- Drives the wheel axle of a robot vacuum; the last gear of its train.
- Datum: the outer end of the axle's knurled seat. The seat is 4.5 mm across and 11.2 mm long, and the gear must grip it without slip.
- The axle turns between two fixed faces 11.5 mm apart, with the seat in the middle.
- Driving pinion: 9 teeth in glass-filled nylon, module 0.8, 20°, addendum 0.9 module, profile shift +0.3, centres 15.6 mm. It covers the first 3.45 mm from the datum.
- From 3.45 to 6.05 mm another gear's rim passes 5.6 mm from the axle's centre.
- The case leaves a radius of 13.4 mm.
- Torque: 0.11 N m in normal driving, 0.31 N m at peak, both ways, at 77 rpm.
- Yearly need: 200,000.

Two things can fail here: the teeth, and the grip on the axle.

Teeth: 2 × 15.6 / 0.8 = 39, less 9, gives 30 teeth on a 12 mm pitch radius. At peak they carry 0.31 / 0.012 = 26 N. On a 3.15 mm face, with a form factor of 0.3, that is 34 MPa; in normal driving it is 12 MPa. Acetal bears both. It runs well against plain nylon, but the glass in this pinion wears it faster, so the teeth must be greased at assembly.

Grip: the hub uses the whole 11.2 mm of knurl. The bore is 4.42 mm, a press fit. The peak torque then shears the plastic at only 0.9 MPa; a hub as short as the teeth would see over 3 MPa.

- The hub is 8.5 mm across at its end and stays 1.2 mm clear of the passing gear.
- A 1.7 mm web with three ribs joins hub and rim, which saves thick sections that would sink.
- It is injection moulded, with three pin gates for round teeth: one between each two ribs, on the web's recessed side, where their stubs touch nothing. A single gate would sit beside the bore and fill the rim unevenly.

The part in FreeCAD (millimetres):

```python
"""Wheel gear."""

import math
import FreeCAD as App
import Part
from FreeCAD import Vector

THIN = 1.5  # wall of the small mouldings
DRAFT = 0.6
SHIFT, BACKLASH = 0.3, 0.1
LAST_MODULE = 0.8
WHEEL_TEETH = 30
LAST_ADDENDUM = 0.9
ROOT_R = 0.25
STAGE = 2.9
WHEEL_FACE = 3.15
END_FLOAT = 0.15
AXLE_BUSH = (5, 9, 8)
AXLE_KNURL_D = 4.5
AXLE_BUSH_FROM = -7


def polar(r, angle):
    return Vector(r * math.cos(math.radians(angle)), r * math.sin(math.radians(angle)), 0)


ARM_LEVELS = [THIN + 0.5 + k * STAGE for k in range(4)]


def toothed(teeth, shift, module, addendum, root_r):
    """Involute teeth, 20 degrees, the first one on the x axis."""
    pressure = math.radians(20)
    pitch = module * teeth / 2
    base, root, tip = pitch * math.cos(pressure), pitch - module * (addendum + 0.25 - shift), pitch + module * (addendum + shift)
    thickness = module * (math.pi / 2 + 2 * shift * math.tan(pressure)) - BACKLASH / 2

    def half(r):
        roll = math.acos(min(base / r, 1))
        return math.degrees(thickness / (2 * pitch) + math.tan(pressure) - pressure - math.tan(roll) + roll)

    start = max(base, root)
    flank = (start, 0.6 * start + 0.4 * tip, tip)
    pitch_angle = 360 / teeth
    # the root fillet touches the root circle this far round from the tooth's side
    turn = math.degrees(math.asin(root_r / (root + root_r)))
    foot = (root + root_r) * math.cos(math.radians(turn))
    edges = []
    for middle in (k * pitch_angle for k in range(teeth)):
        for way in (-1, 1):
            side = middle + way * half(root)
            centre = polar(root + root_r, side + way * turn)
            low, high = polar(root, side + way * turn), polar(foot, side)
            bisector = (low - centre) + (high - centre)
            through = centre + bisector * (root_r / bisector.Length)
            edges.append(Part.Arc(low, through, high).toShape())
            edges.append(Part.LineSegment(high, polar(start, side)).toShape())
            edges.append(Part.Arc(*[polar(r, middle + way * half(r)) for r in flank]).toShape())
        edges.append(Part.Arc(*[polar(tip, middle + way * half(tip)) for way in (-1, 0, 1)]).toShape())
        gap = half(root) + turn
        edges.append(Part.Arc(*[polar(root, middle + angle) for angle in (gap, pitch_angle / 2, pitch_angle - gap)]).toShape())
    return Part.Face(Part.Wire(Part.sortEdges(edges)[0]))


def boss(d, z0, z1, draft=DRAFT):
    """Round, d across at its free end z1, and wider toward its root z0."""
    root = d / 2 + (z1 - z0) * math.tan(math.radians(draft))
    return Part.makeCone(root, d / 2, z1 - z0, Vector(0, 0, z0))


def bore(d, mouth, bottom, lead=0.3):
    """A straight hole with a lead-in chamfer at its mouth."""
    hole = Part.makeCylinder(d / 2, mouth - bottom, Vector(0, 0, bottom))
    return hole.fuse(Part.makeCone(d / 2, d / 2 + lead, lead, Vector(0, 0, mouth - lead)))


WHEEL_GEAR_TOP = ARM_LEVELS[3] + WHEEL_FACE
AXLE_SHOULDER = AXLE_BUSH_FROM + AXLE_BUSH[2] + THIN
teeth = toothed(WHEEL_TEETH, -SHIFT, LAST_MODULE, LAST_ADDENDUM, ROOT_R)
face = WHEEL_FACE
knurl = AXLE_KNURL_D
hub_l = WHEEL_GEAR_TOP - AXLE_SHOULDER - END_FLOAT

rim = LAST_MODULE * (WHEEL_TEETH / 2 + LAST_ADDENDUM - SHIFT) - 3.4
gear = teeth.extrude(Vector(0, 0, face))
gear = gear.cut(Part.makeCone(rim - 0.2, rim, face - 1.7, Vector(0, 0, 1.7)))
rib = Part.makeBox(rim + 0.3 - 3, 1.2, face - 1, Vector(3, -0.6, 1))
ribs = [rib.rotated(Vector(0, 0, 0), Vector(0, 0, 1), angle) for angle in (0, 120, 240)]
gear = gear.fuse([boss(knurl + 4, 1, hub_l)] + ribs).removeSplitter()
gear = gear.cut(bore(knurl - 0.08, hub_l, 0))

result = gear.removeSplitter()
Part.show(result)
```
